In a folding music desk, this link and a shorter one of 85 mm form a knee between a fixed pin on the spine and the crossing of two arms. Those two outer pins lie 217.8 mm apart when the desk is open and 52.5 mm when it is folded; the knee must reach both, and be nearly straight when open. All pins are 3.1 mm rivets. At the crossing the link lies right behind an arm, and at the knee its plane must be 1.2 mm further back, so that the head of the knee's rivet, 0.9 mm high on the link's front, passes behind the arms as the desk folds. It carries only joint drag and a share of a 10 N book. Each stand has two, the same on both sides, so 200,000 a year, for use in damp rooms.

The two pin distances almost fix the length. To reach the open crossing, the link must exceed 217.8 − 85 = 132.8 mm; to fold, it must stay under 85 + 52.5 = 137.5 mm. At 135 mm it has about 2 mm in hand at both ends, and the open knee is nearly straight.

The load is small, so a strip of S355, 8 × 1.2 mm with round ends, will do. It is pierced, joggled and parted in a progressive die.

The 1.2 mm step brings the crossing end forward and leaves the knee far enough back for its rivet's head to clear the arms. It runs over 6 mm and ends 9 mm short of the hole's centre, so the bend does not distort the hole and the end lies flat on its neighbour. The holes are 3.4 mm, which leaves play after powder-coating.

CAD program (OpenSCAD, mm):

```openscad
// Medium link.

$fn = 96;

THIN = 1.2;
STRIP_W = 8;
BEND_R = 1.2;
RIVET_HOLE = 3.4;
MEDIUM = 135;
// the step lets the knee rivet's head pass behind the arms
JOGGLE = 1.2;
JOGGLE_AT = 9;
JOGGLE_RUN = 6;

function arc(centre, r, from, to, steps = 12) = [
    for (i = [0 : steps])
        let (a = from + (to - from) * i / steps)
        centre + r * [cos(a), sin(a)]
];

// Strip with a step before the far hole, long enough to trim at both ends.
module joggled_strip(length, step, thickness, width, radius = BEND_R) {
    knee = length - JOGGLE_AT;
    slope = atan2(step, JOGGLE_RUN);
    shift = thickness / 2 * tan(slope / 2);
    low_1 = [knee - JOGGLE_RUN + shift, 0];
    low_2 = [knee + shift, step];
    start = -width;
    end = length + width;

    // the inside and outside of each bend share a centre
    outer = radius + thickness;
    bend_1 = low_1 + [-outer * tan(slope / 2), outer];
    bend_2 = low_2 + [radius * tan(slope / 2), -radius];

    rotate([90, 0, 0])
        linear_extrude(2 * width, center = true)
            polygon(concat(
                [[start, 0]],
                arc(bend_1, outer, -90, -90 + slope),
                arc(bend_2, radius, 90 + slope, 90),
                [[end, step], [end, step + thickness]],
                arc(bend_2, outer, 90, 90 + slope),
                arc(bend_1, radius, -90 + slope, -90),
                [[start, thickness]]
            ));
}

module flat_strip(length, width, thickness, holes) {
    linear_extrude(thickness)
        difference() {
            hull()
                for (x = [0, length])
                    translate([x, 0]) circle(d = width);
            for (x = holes)
                translate([x, 0]) circle(d = RIVET_HOLE);
        }
}

length = MEDIUM;
step = JOGGLE;

intersection() {
    joggled_strip(length, step, THIN, STRIP_W);
    translate([0, 0, -STRIP_W])
        flat_strip(length, STRIP_W, 2 * STRIP_W, [0, length]);
}
```
